At each post of a parking lift, a steel ladder 60 mm wide and 10 mm thick hangs beside a pivoting safety lock, and two of these parts, one on each side of the lock, stop the ladder from leaning into it and keep the lock central. From the axis of the lock's 24.85 mm pin, the ladder's near face is 28 mm away, with straps 2 mm behind its far face; along the pin, the 15 mm thick lock sits midway between two cheeks 70 mm apart, and the ladder's solid strips lie 17 to 30 mm from the middle. The ladder slides past as the lift moves and pushes only sideways, the air is damp and salty, and 3200 are needed yearly.

Spacing the lock and guiding the ladder happen at the same place on the same pin, so one thick ring does both.

It is 55 mm across, which puts its surface 27.5 mm from the pin's axis and leaves the ladder 0.5 mm of play. The space between lock and cheek is 35 − 7.5 = 27.5 mm. A length of 27 mm fills it with 0.5 mm to spare and spans the whole of the ladder's solid strip.

C45 bright bar can be bought at 55 mm, so the outside needs no turning. The lathe bores it to 25 mm, cuts it to length and puts 0.5 mm chamfers on all four edges, so that no sharp corner scrapes the ladder. Zinc plating protects it from salt.

The part in FreeCAD (millimetres):

```python
"""Ladder guide. One each side of the slack lock: the ladder runs between them and the rear straps, and can't lean into a lock that is drawn back."""

import FreeCAD as App
import Part
from FreeCAD import Vector

SHEET_T = 5
LADDER_T = 10
LADDER_S = 1265
BEAM_W = 96
CHEEK_T, CHEEK_OUT = 8, BEAM_W / 2 - SHEET_T
CHEEK_IN = CHEEK_OUT - CHEEK_T
PAWL_T = 15
LOCK_PIN_D = 25
SLACK_AT = (1232, 1240)
LOCK_SPACER_L, LADDER_PLAY = CHEEK_IN - PAWL_T / 2 - 0.5, 0.5
LADDER_GUIDE_D = 2 * (LADDER_S - LADDER_T / 2 - LADDER_PLAY - SLACK_AT[0])

guide = Part.makeCylinder(LADDER_GUIDE_D / 2, LOCK_SPACER_L)
guide = guide.cut(Part.makeCylinder(LOCK_PIN_D / 2, LOCK_SPACER_L))
rims = [e for e in guide.Edges if isinstance(e.Curve, Part.Circle)]
guide = guide.makeChamfer(0.5, rims)

result = guide
Part.show(result)
```
